- Closes the rear of an exoskeleton's back, over battery, power electronics and cables. It must be self-extinguishing (V-0).
- Datum: the rear faces of two upright rails, 141 mm either side of the middle; heights from the hip axis.
- Rails: M4 threads at heights 230, 380 and 530.
- The front shell is 328 mm wide and reaches height 586. Its rear edge is 7 mm ahead of the rail faces. A separate cover begins below height 118.
- Between heights 130 and 170, cable bundles stand up to 41 mm behind the rail faces.
- Two 5 mm cords enter there, 40 and 95 mm right of the middle, through grommets for a 9 mm hole in a 3 mm wall.
- A hand-control holder is glued on, and needs a flat area 60 × 130 mm.
- Number: 50 a year. Staff remove it for service.

A part 328 mm wide and 468 mm tall, needed 50 times a year, suits vacuum forming: one simple tool, then trimming and drilling. ABS V0 meets the flame requirement; as V-0 is rated by thickness, the grade must hold it at the thinnest wall of the formed lid. The sheet is 3 mm, but the hump does not keep that: 62 mm of sheet is drawn out there to 49 + 58 = 107 mm, and the hump's two ends are drawn from the same sheet. So 327 × 62 mm = 203 cm² becomes 323 × 107 mm = 346 cm² and 65 cm² of ends, which leaves a wall of 3 × 203 / 411 = 1.5 mm on average, and less in the corners. The drawing must set 1 mm as the thinnest wall, and the grade must hold V-0 at 1 mm; if it holds it only at 1.5 mm, the sheet must be thicker, until no corner is under 1.5 mm. The hump is also too thin for the grommets. Before the cord holes are drilled, a 20 mm disc of ABS V0 must be glued inside at each, to make up 3 mm: about 1.5 mm thick, but chosen by the wall at that spot, which calipers reach from the open lower edge.

Most of the lid is a shallow tray whose flat rear lies on the rails. Six M4 screws hold it there, and the flat gives the hand-control holder its bonding area. The rim stops 0.5 mm short of the front shell, so the two edges do not fight.

Below height 180 the lid steps out into a hump, whose inside lies 61 mm behind the rail faces at height 118. That clears the 41 mm cable bundles and lets the cords enter through its sloping rear. The hump is open below, where the other cover takes over.

The sides have 3° of draft toward the rear and the edges are rounded 6 mm, so the sheet releases from the tool and thins less at the corners.

The model, in CadQuery:

```python
"""Back lid. The origin lies on the hip axis, midway between the rails; x points forward, y to the left, z up. The rail faces are at x = -174."""

import math
import cadquery as cq

LEFT, RIGHT = 1, -1
CLEARANCE = {3: 3.4, 4: 4.5, 5: 5.5, 6: 6.6, 8: 9, 10: 11}
RAIL_Y = (136, 146)
PARTING, BACK_HALF, BACK_TOP, HUMP_BOTTOM = -167, 164, 586, 118
BACK_LID_WALL = 3
BACK_LID_X = -177
SHELL_DRAFT = 3
SEAM = 0.5
BACK_LID_SCREW_Z = (230, 380, 530)
CONTROL_Y = -95
HUMP_GLANDS = [(CONTROL_Y, 0), (-40, -16)]


def formed(profile, wall, radius):
    """The solid under a formed shell: the side profile, drafted toward its crown, with rounded edges."""
    foot, crown = profile[0][0], PARTING - 120
    draft = math.tan(math.radians(SHELL_DRAFT))
    foot_y, crown_y = [BACK_HALF - wall + (x - PARTING) * draft for x in (foot, crown)]

    solid = cq.Workplane("XZ").polyline([c[:2] for c in profile]).close().extrude(BACK_HALF + 1, both=True)
    for x, z, r in [c for c in profile if len(c) > 2]:
        solid = solid.edges(cq.selectors.NearestToPointSelector((x, 0, z))).fillet(r)

    sides = (
        cq.Workplane("XY", origin=(0, 0, -100))
        .polyline([(foot, foot_y), (crown, crown_y), (crown, -crown_y), (foot, -foot_y)])
        .close()
        .extrude(800)
    )
    return (
        solid.intersect(sides)
        .edges()
        .filter(
            lambda e: abs(e.Center().y) > 100
            and abs(e.Center().x - foot) > 0.1
            and abs(e.Center().z - HUMP_BOTTOM) > 0.1
        )
        .fillet(radius - wall)
    )


def inset(corners, walls):
    """An outline moved inward by the wall of each side; side k runs from corner k to the next."""
    points, moved = [cq.Vector(c[0], c[1], 0) for c in corners], []
    for k, corner in enumerate(corners):
        back = (points[k] - points[k - 1]).normalized()
        ahead = (points[(k + 1) % len(points)] - points[k]).normalized()
        cross = back.cross(ahead).z
        place = points[k] + (ahead * walls[k - 1] - back * walls[k]) * (1 / cross)
        rounding = [r - math.copysign(walls[k], cross) for r in corner[2:]]
        moved.append((place.x, place.y, *rounding))
    return moved


BACK_LID_PROFILE = [
    (PARTING - SEAM, BACK_TOP),
    (BACK_LID_X, BACK_TOP - 1, 7),
    (BACK_LID_X, 180, 18),
    (-226, 175, 8),
    (-238, HUMP_BOTTOM),
    (PARTING - SEAM, HUMP_BOTTOM),
]
# The shell is open at the bottom and toward the rails
BACK_LID_WALLS = [BACK_LID_WALL] * 4 + [0, 0]
HUMP = cq.Plane(
    origin=(-232, 0, (175 + HUMP_BOTTOM) / 2),
    xDir=(0, 1, 0),
    normal=(175 - HUMP_BOTTOM, 0, -12),
)
RAIL_MIDDLE = sum(RAIL_Y) / 2

outside = formed(BACK_LID_PROFILE, 0, 6)
inside = formed(inset(BACK_LID_PROFILE, BACK_LID_WALLS), BACK_LID_WALL, 6)

screws = (
    cq.Workplane("YZ", origin=(BACK_LID_X, 0, 0))
    .pushPoints([(side * RAIL_MIDDLE, z) for side in (LEFT, RIGHT) for z in BACK_LID_SCREW_Z])
    .circle(CLEARANCE[4] / 2)
    .extrude(BACK_LID_WALL)
)

# Holes square to the slanted face of the hump
glands = cq.Workplane(HUMP).workplane(offset=-1).pushPoints(HUMP_GLANDS).circle(9 / 2).extrude(5)

result = outside.cut(inside).cut(screws).cut(glands)
```
